- Closes the top of a profiler's frame; x aft from the mooring wire, heights from this plate's underside.
- A 305 mm glass float, 308 over its tape, has its centre at x 230, height 18. An arch over it holds it down on a rubber ring, squeezed 14%, and pulls up with about 400 N on M6 screws at x 68 and 392, y 0: 100 N from the float's lift and some 300 N from the ring.
- A transponder, 102 mm across, stands at x 450 and passes through.
- Four columns below, M8 bolts at (101, ±121) and (389, ±112).
- Front plate: back face at x 60, top at height 15.5, M6 screws at y ±80, height 8.
- Side panels: M5 screws at height 8, x 90, 210, 360, 516. Upper fairing: M5 at height 22.5, x 156, 283, 410. Both have an inside outline of 499 x 327 mm; the fairing is formed from HDPE, and its shrinkage after forming varies.
- Air must escape upward when the hull floods.
- Sea water; 20 pieces yearly.

Two rows of edge screws, at heights 8 and 22.5, need a thick edge, so the plate is 32 mm HDPE, routed from both sides.

The float's bore is 310 mm, 1 mm clear of the tape all round. It leaves only about 6 mm of plate at the flanks. Some side screws there open into the bore, so short ones are used beside the float. The transponder's bore is 102.4 mm. Between the two bores stands a 13.8 mm web, and the arch's aft screw sits in its middle. A set screw from the tail steadies the transponder.

Below height 16 the outline fills the panels. Above it, nose and tail are each set back 2.5 mm for the fairing's shrinkage, and a 4 mm chamfer guides the fairing on. The front is cut back to x 60 below height 16, so the plate's upper half reaches over the front plate. Two 30 mm holes let air out.

The part in build123d (millimetres):

```python
"""Top plate. Its underside lies on z = 0; heights in the constants, such as TOP_Z, count from the shell's lowest point."""

from dataclasses import dataclass
from math import sqrt
from build123d import *

HEIGHT, LENGTH, WIDTH = 1310, 505, 333
NOSE_X = 18
NOSE_R = WIDTH / 2
TAIL_A = LENGTH - NOSE_R
BEAM_X = NOSE_X + NOSE_R
WALL = 3
FRAME_INSET = WALL + 0.2
LOWER_RIM = 225
UPPER_RIM = 1137
CROWN_Z = HEIGHT - NOSE_R
COLUMN_X = (90, 396)  # where the frame columns touch the skin
RIM_SCREW_X = (COLUMN_X[0], 210, 360)
TAIL_SCREW_X = 516
RIM_SCREW_Z = (239, 1129)
CROWN_SCREW_X = (156, 283, 410)
CROWN_PLAY = 2.5
PLATE_BACK = 60
PLATE_SCREW_Y = 80
END_T, RIB_T = 32, 16
BOTTOM_Z, TOP_Z = 214, 1121
TOP_CHAMFER = 4
COLUMN_D = 32
LOWER_FLOAT, UPPER_FLOAT = (256, 824), (230, 1139)  # x and height of the centres of the profiler's two glass floats
FLOAT_SEAT = 73
FLOAT_BORE = 310  # in the top plate
ARCH_SCREW_R = 162
RIB_Z = (546, LOWER_FLOAT[1] - FLOAT_SEAT - RIB_T, LOWER_FLOAT[1] + FLOAT_SEAT, UPPER_FLOAT[1] - FLOAT_SEAT - RIB_T)  # undersides
LEAD_HOLE_D = 30  # in this plate, for air
AIR_WAYS = [(396, -72), (396, 72)]  # air leaves through the top plate
PINGER_X = 450
PINGER_D = 102
BULKHEAD_D = 11.11
BULKHEAD_PITCH = 1.27
NUT_THREAD_D = 15.88
NUT_PITCH = 1.41
PITCH = {3: 0.5, 4: 0.7, 5: 0.8, 6: 1, 8: 1.25, 10: 1.5, BULKHEAD_D: BULKHEAD_PITCH, NUT_THREAD_D: NUT_PITCH}
CLEAR = {3: 3.4, 4: 4.5, 5: 5.5, 6: 6.6, 8: 9, 10: 11}
CORE = {3: 2.5, 4: 3.3, 5: 4.2, 6: 5, 8: 6.8, 10: 8.5, BULKHEAD_D: 9.9}
HEAD = {3: 5.5, 4: 7, 5: 8.5, 6: 10, 8: 13, 10: 16}
X = Vector(1, 0, 0)
Z = Vector(0, 0, 1)
STANDING = (Align.CENTER, Align.CENTER, Align.MIN)
SIDES = (-1, 1)


@dataclass
class Bore:
    """A drilled hole: its mouth, its direction, and what is done to it."""

    at: Vector
    along: Vector
    d: float
    depth: float
    through: bool = False
    tap: float = 0
    thread: float = 0
    sink: float = 0
    recess: tuple = ()
    reamed: bool = False


def clear(at, along, m, depth, sunk=False, recess=0):
    """A clearance hole for a screw of size m, countersunk or counterbored if asked."""
    return Bore(Vector(at), Vector(along), CLEAR[m], depth, True, sink=2.3 * m * sunk, recess=(HEAD[m] + 1, recess) if recess else ())


def tapped(at, along, m, thread, through=False):
    return Bore(Vector(at), Vector(along), CORE[m], thread if through else thread + 2.5 * PITCH[m], through, m, thread)


def drill(holes):
    """Cuts the holes in the part that is being built."""
    for h in holes:
        with Locations(Plane(h.at, z_dir=h.along)):
            if h.tap:
                rod(h.tap, -0.5, h.thread + 0.5 * h.through, Mode.SUBTRACT)
            if not (h.tap and h.through):
                rod(h.d, -0.5, h.depth + 0.5 * h.through, Mode.SUBTRACT)
            if h.sink:
                Cone(h.sink / 2, h.d / 2, (h.sink - h.d) / 2, align=STANDING, mode=Mode.SUBTRACT)
            if h.recess:
                rod(h.recess[0], -0.5, h.recess[1], Mode.SUBTRACT)


def rod(d, z0, z1, mode=Mode.ADD):
    """A cylinder along z, from z0 to z1."""
    with Locations((0, 0, min(z0, z1))):
        Cylinder(d / 2, abs(z1 - z0), align=STANDING, mode=mode)


def slab(xs, ys, zs, mode=Mode.ADD):
    with Locations((min(xs), min(ys), min(zs))):
        Box(abs(xs[1] - xs[0]), abs(ys[1] - ys[0]), abs(zs[1] - zs[0]), align=Align.MIN, mode=mode)


def half_plan(inset):
    """The shell's outline on the +y side, set in by inset."""
    with BuildSketch() as half:
        with BuildLine():
            EllipticalCenterArc((BEAM_X, 0), TAIL_A - inset, NOSE_R - inset, start_angle=0, arc_size=90)
            CenterArc((BEAM_X, 0), NOSE_R - inset, 90, 90)
            Line((NOSE_X + inset, 0), (NOSE_X + LENGTH - inset, 0))
        make_face()
    return half.sketch


def plan(inset, z=0):
    with BuildSketch(Plane.XY.offset(z)) as whole:
        add(half_plan(inset))
        mirror(about=Plane.XZ)
    return whole.sketch


def station(x, side, inset=0, z=0):
    """The point that lies inset under the shell's surface at x, and the outward normal there."""
    a = NOSE_R if x < BEAM_X else TAIL_A
    u = (x - BEAM_X) / a
    normal = Vector(u / a, side * sqrt(1 - u * u) / NOSE_R, 0).normalized()
    return Vector(x, side * NOSE_R * sqrt(1 - u * u), z) - normal * inset, normal


def inward(x, side, inset, z):
    point, normal = station(x, side, inset, z)
    return point, -normal


COLUMNS = [station(x, s, FRAME_INSET + COLUMN_D / 2) for x in COLUMN_X for s in SIDES]
PLATE_SCREW_Z = [(LOWER_RIM + BOTTOM_Z + END_T) / 2, *(z + RIB_T / 2 for z in RIB_Z), (TOP_Z + UPPER_RIM) / 2]


def front_edge_holes(z):
    return [tapped((PLATE_BACK, s * PLATE_SCREW_Y, z), X, 6, 24) for s in SIDES]


def rim_hole(x, side, z, thread=12, through=False):
    return tapped(*inward(x, side, FRAME_INSET, z), 5, thread, through)


def rim_holes(z, beside_float=False):
    """For the panels' screws; the first of each side opens into the column's bolt hole, the second into the float's bore."""
    column = [rim_hole(RIM_SCREW_X[0], s, z, COLUMN_D / 2 - 3, True) for s in SIDES]
    beam = [rim_hole(RIM_SCREW_X[1], s, z, through=beside_float) for s in SIDES]
    return column + beam + [rim_hole(x, s, z) for x in (RIM_SCREW_X[2], TAIL_SCREW_X) for s in SIDES]


def column_bolt_holes():
    return [clear(centre + Z * END_T, -Z, 8, END_T) for centre, _ in COLUMNS]


def pinger_screw_hole():
    tail = NOSE_X + LENGTH - FRAME_INSET
    return tapped((tail, 0, END_T / 2), -X, 8, tail - PINGER_X - PINGER_D / 2, True)


def top_plate_edge_holes():
    z = CROWN_Z - TOP_Z
    crown = [rim_hole(x, s, z, *((15, True) if x == CROWN_SCREW_X[1] else ())) for s in SIDES for x in CROWN_SCREW_X]
    return [*front_edge_holes(PLATE_SCREW_Z[-1] - TOP_Z), *rim_holes(RIM_SCREW_Z[1] - TOP_Z, True), *crown, pinger_screw_hole()]


def top_plate_holes():
    return column_bolt_holes() + [tapped((UPPER_FLOAT[0] + s * ARCH_SCREW_R, 0, END_T), -Z, 6, 20) for s in SIDES]


def crown_seat():
    """The outline under the upper fairing: its screws' seats at the sides, and play at nose and tail."""
    with BuildSketch() as seat:
        add(Pos(CROWN_PLAY, 0) * plan(FRAME_INSET))
        add(Pos(-CROWN_PLAY, 0) * plan(FRAME_INSET), mode=Mode.INTERSECT)
    return seat.sketch


rim = UPPER_RIM - TOP_Z
with BuildPart() as plate:
    extrude(crown_seat(), END_T - TOP_CHAMFER, dir=Z)
    extrude(plate.faces().sort_by(Axis.Z)[-1], TOP_CHAMFER, taper=45)
    extrude(plan(FRAME_INSET), rim, dir=Z)
    slab((0, PLATE_BACK), (-WIDTH, WIDTH), (0, rim), Mode.SUBTRACT)
    with Locations((UPPER_FLOAT[0], 0)):
        rod(FLOAT_BORE, 0, END_T, Mode.SUBTRACT)
    with Locations((PINGER_X, 0)):
        rod(PINGER_D + 0.4, 0, END_T, Mode.SUBTRACT)
    with Locations(AIR_WAYS):
        rod(LEAD_HOLE_D, 0, END_T, Mode.SUBTRACT)
    drill(top_plate_holes() + top_plate_edge_holes())

result = plate.part
```
